- Closes the throttle bore in an air hammer's handle and supports the valve spring. It comes out for service.
- Datum: the flat face of the boss, pointing down. Thread in the boss: M20 x 1.5, 26 mm deep.
- Seal on that face: a flat aluminium ring, 20 x 24 x 1.5 mm.
- Spring: 11 mm outside, 34.4 mm long as fitted. Its foot must stand 3.5 mm inside the face, and it must not buckle.
- A 14 mm air inlet crosses the bore from 34 mm inside the face, and must stay free.
- Outside, a removable rubber muffler passes 6.6 mm from the plug's axis, starting 11 mm out from the face.
- Air at 6.3 bar, vibration, rain. 3,000 a year.

Air pushes the plug out with only 0.63 x 314 = 198 N, so strength is no issue and free-cutting 11SMnPb30 will do, turned from bar and zinc plated against rain. Vibration could still work it loose, so it goes in with a low-strength threadlocker, which a spanner can break for service.

A 24 mm collar presses the seal ring. The body reaches 25 mm past it and ends 23.5 mm inside the face, well short of the inlet. A pocket, 11.5 mm wide and 20 mm deep, puts the spring's foot at the required 3.5 mm and steadies more than half of the spring's length.

Behind the collar a 3.5 mm relief, 17.6 mm in diameter, lets the thread run out so that the collar can close on the seal. The plain neck before it centres the ring. That neck is 1 mm long, which leaves 0.5 mm for squeezing the ring. A neck as long as the ring is thick, 1.5 mm, would land on the mouth of the boss's thread, which is only 18.4 mm wide inside, as soon as the ring is squeezed, and the collar would press no further.

The muffler decides the hexagon. At 13 mm across flats it only just clears the rubber with a flat toward it; a corner would dent the edge by nearly 1 mm. For a spanner, the muffler comes off first.

CAD program (FreeCAD, mm):

```python
"""Throttle plug."""

import math

import FreeCAD as App
import Part
from FreeCAD import Vector

PLUG_D = 20
PLUG_L = 25
PLUG_RELIEF_D = 17.6
PLUG_RELIEF_W = 3.5
PLUG_COLLAR_D, PLUG_COLLAR_T, PLUG_AF, PLUG_HEX_H = 24, 4, 13, 10.5
POCKET_D, POCKET_L = 11.5, 20
PLUG_NECK_L = 1  # centres the seal ring; shorter than its 1.5, so that the collar can squeeze it


def turned(profile):
    """A body about Z through corners (diameter, z)."""
    points = [Vector(d / 2, 0, z) for d, z in profile]
    face = Part.Face(Part.makePolygon(points + points[:1]))
    return face.revolve(Vector(0, 0, 0), Vector(0, 0, 1), 360)


def plug_profile():
    """From the head to the thread's end; the collar's sealing face is at z = 0."""
    head_z, corners_d = -PLUG_COLLAR_T - PLUG_HEX_H, PLUG_AF + 2
    return [
        (PLUG_AF - 1, head_z),
        (corners_d, head_z + 1),
        (corners_d, -PLUG_COLLAR_T),
        (PLUG_COLLAR_D - 3, -PLUG_COLLAR_T),
        (PLUG_COLLAR_D, 1.5 - PLUG_COLLAR_T),
        (PLUG_COLLAR_D, 0),
        (PLUG_D, 0),
        (PLUG_D, PLUG_NECK_L),
        (PLUG_RELIEF_D, PLUG_NECK_L),
        (PLUG_RELIEF_D, PLUG_NECK_L + PLUG_RELIEF_W),
        (PLUG_D, PLUG_NECK_L + PLUG_RELIEF_W),
        (PLUG_D, PLUG_L - 1),
        (PLUG_D - 2, PLUG_L),
    ]


plug = turned([(0, -PLUG_COLLAR_T - PLUG_HEX_H), *plug_profile(), (0, PLUG_L)])
pocket = Part.makeCylinder(POCKET_D / 2, POCKET_L, Vector(0, 0, PLUG_L - POCKET_L))
plug = plug.cut(pocket)

head_z = -PLUG_COLLAR_T - PLUG_HEX_H
hex_r = PLUG_AF / 2 / math.cos(math.radians(30))
hex_points = [
    Vector(hex_r * math.cos(math.radians(a)), hex_r * math.sin(math.radians(a)), head_z)
    for a in range(30, 390, 60)
]
hexagon = Part.Face(Part.makePolygon(hex_points + hex_points[:1]))
hex_cutter = Part.makeCylinder(PLUG_COLLAR_D / 2, PLUG_HEX_H, Vector(0, 0, head_z)).cut(
    hexagon.extrude(Vector(0, 0, PLUG_HEX_H))
)

result = plug.cut(hex_cutter).removeSplitter()
Part.show(result)
```
